The shell that meets people and furniture first on a self-driving floor cleaner wraps round its nose and passes every touch from ahead to two sliding carriers, which let it move back 15 mm. It is held by two M5 screws on each side, 44 and 80 mm above the floor, in rubber rings whose outer faces are 592 mm apart; a fairing begins 55 mm behind these screws, the castors reach 254 mm ahead of them, and a laser scanner looks out over the nose, where the shell must stay below 120 mm. The wheels can push with 600 N against an obstacle, the nose dips 8 mm over lift gaps, and 1,500 are needed a year.

A touch on the nose or a front corner has to reach the carriers, so the bumper is one stiff piece: half an oval, 3 mm thick, with its top edge turned inward as a rib. It reaches about 324 mm ahead of the screws and clears the castors even when pushed in.

The ends stop 31 mm behind the screws; after 15 mm of travel they are still short of the fairing. The top slopes down toward the front, to about 108 mm at the nose, under the scanner's view. The foot is 14 mm above the floor, so an 8 mm dip doesn't ground it.

ABS is tough and suits injection moulding at this volume. The sides lean by 2%, so the shell leaves a plain mould that parts at its foot. The four 5.5 mm holes point sideways and are drilled. With 600 N on the nose each screw bears 150 N on 5 × 3 mm: 10 MPa.

The model, in FreeCAD:

```python
"""Bumper. The front is -x; x = 0 lies 64 mm behind the screws, and z = 0 is the floor."""

import FreeCAD as App
import Part
from FreeCAD import Vector
from math import cos, pi, radians, sin, tan

COVER_WALL = 3
BUMPER_PLAN = (-30, 356, 356, 299, 2.2, 2.2)
BUMPER_END, BUMPER_FOOT, BUMPER_TILT, BUMPER_LIP = -33, 14, 2.3, (55, 41)
BUMPER_PROFILE = [(0, 86), (1.5, 94), (6, 101), (14, 107), (26, 114), (40, 120), (54, 125), (68, 129)]  # inset, height at x = 0
BUMPER_SCREW_X, BUMPER_SCREW_Z = -64, (44, 80)


def ease(t):
    return (1 - cos(pi * min(max(t, 0), 1))) / 2


def oval_radius(bearing, nose, tail, half, ahead, astern):
    c, s = cos(radians(bearing)), abs(sin(radians(bearing)))
    long, n = (nose, ahead) if c < 0 else (tail, astern)
    return ((abs(c) / long) ** n + (s / half) ** n) ** (-1 / n)


def polar(r, bearing, z):
    return Vector(r * cos(radians(bearing)), -r * sin(radians(bearing)), z)


def opposite(shape):
    """The same shape on the robot's other side."""
    return shape.mirror(Vector(0, 0, 0), Vector(0, 1, 0))


def oval_points(plan, inset, place):
    """Round an outline (widest at, nose, tail, half width, fullness ahead and astern), drawn in by inset."""
    middle, nose, tail, half, ahead, astern = plan
    along, across = inset
    return [place.multVec(polar(oval_radius(a, nose - along, tail - along, half - across, ahead, astern), a, 0) + Vector(middle, 0, 0)) for a in range(0, 360, 6)]


def closed_curve(points):
    curve = Part.BSplineCurve()
    curve.interpolate(Points=points, PeriodicFlag=True, Parameters=[float(i) for i in range(len(points) + 1)])
    return Part.Wire([curve.toShape()])


def oval(plan, inset, place):
    return closed_curve(oval_points(plan, inset, place))


def tilted(height, tilt):
    """A plane that rises toward the tail."""
    return App.Placement(Vector(0, 0, height), App.Rotation(Vector(0, 1, 0), -tilt))


def control_points(run):
    """The poles of an even cubic spline that follows a run of points."""
    mix = lambda shares, points: sum((p * share for share, p in zip(shares, points)), Vector())
    wide = [mix((3, -3, 1), run[:3]), *run, mix((3, -3, 1), run[:-4:-1])]
    poles = [mix((-1 / 6, 4 / 3, -1 / 6), wide[k : k + 3]) for k in range(len(run))]
    return [run[0], mix((2 / 3, 1 / 3), poles[:2]), *poles[1:-1], mix((1 / 3, 2 / 3), poles[-2:]), run[-1]]


def skin(sections):
    """A surface lofted through sections of as many points each."""
    columns = [control_points(column) for column in zip(*(control_points(section) for section in sections))]
    poles = [list(row) for row in zip(*columns)]
    knots = lambda n: [float(i) for i in range(n)]
    mults = lambda n: [4] + [1] * (n - 2) + [4]
    rows, cols = len(sections), len(sections[0])
    surface = Part.BSplineSurface()
    surface.buildFromPolesMultsKnots(poles, mults(rows), mults(cols), knots(rows), knots(cols), False, False, 3, 3)
    return surface


def sewn(faces):
    shell = Part.makeCompound(faces)
    shell.sewShape()
    return Part.makeSolid(shell.Shells[0])


def ringed(rings):
    """A solid lofted through rings, whose points start at the tail and are alike left and right; the first and last ring are flat."""
    surface = skin([ring[: len(ring) // 2 + 1] for ring in rings])
    left = surface.toShape()
    faces = [left, opposite(left)]
    for end in (0.0, float(len(rings) - 1)):
        rim = surface.uIso(end).toShape()
        faces.append(Part.Face(Part.Wire([rim, opposite(rim)])))
    return sewn(faces)


def side_prism(outline, start, stop):
    """A prism across the robot, from an outline of (x, z)."""
    points = [Vector(x, start, z) for x, z in outline]
    return Part.Face(Part.makePolygon(points + points[:1])).extrude(Vector(0, stop - start, 0))


def bumper_form(depth):
    rise = [*(((z - BUMPER_PROFILE[0][1]) * 0.02, z) for z in (-depth, 25, 48, 65, 77)), *BUMPER_PROFILE]
    rings = []
    for k, (inset, z) in enumerate(rise):
        way = sum(((Vector(*b) - Vector(*a)).normalize() for a, b in zip(rise[max(k - 1, 0) :], rise[max(k - 1, 0) + 1 : k + 2])), Vector())
        way.normalize()
        inset, z = inset + depth * way.y, z - depth * way.x
        rings.append(oval_points(BUMPER_PLAN, (inset * (1 + 0.25 * ease(inset / 40)), inset), tilted(z, BUMPER_TILT)))
    return ringed(rings)


def bumper_cuts():
    opening = Part.makeLoft([oval(BUMPER_PLAN, tuple(v + lean for v in BUMPER_LIP), tilted(z, 0)) for z, lean in ((-30, 3), (150, -1))], True, False)
    return [opening, side_prism([(BUMPER_END + 1.5, -30), (BUMPER_END - 1.5, 150), (400, 150), (400, -30)], -350, 350)]


def bumper_half_width(x, z):
    middle, nose, _, half, ahead, _ = BUMPER_PLAN
    out = (BUMPER_PROFILE[0][1] + x * tan(radians(BUMPER_TILT)) - z) * 0.02
    return (half + out) * (1 - (abs(x - middle) / (nose + out)) ** ahead) ** (1 / ahead)


def screw_holes(d, reach=COVER_WALL + 2):
    """Drills for the thin wall, on both sides."""
    holes = []
    for z in BUMPER_SCREW_Z:
        start = Vector(BUMPER_SCREW_X, -bumper_half_width(BUMPER_SCREW_X, z) + reach + d / 8, z)
        hole = Part.makeCylinder(d / 2, reach + 2 + d / 4, start, Vector(0, -1, 0))
        holes += [hole, opposite(hole)]
    return holes


bumper = bumper_form(0).cut(bumper_form(COVER_WALL))
for waste in bumper_cuts():
    bumper = bumper.cut(waste)
bumper = bumper.cut(Part.makeBox(1000, 1000, 100, Vector(-500, -500, BUMPER_FOOT - 100)))
for hole in screw_holes(5.5):
    bumper = bumper.cut(hole)

result = bumper
Part.show(result)
```
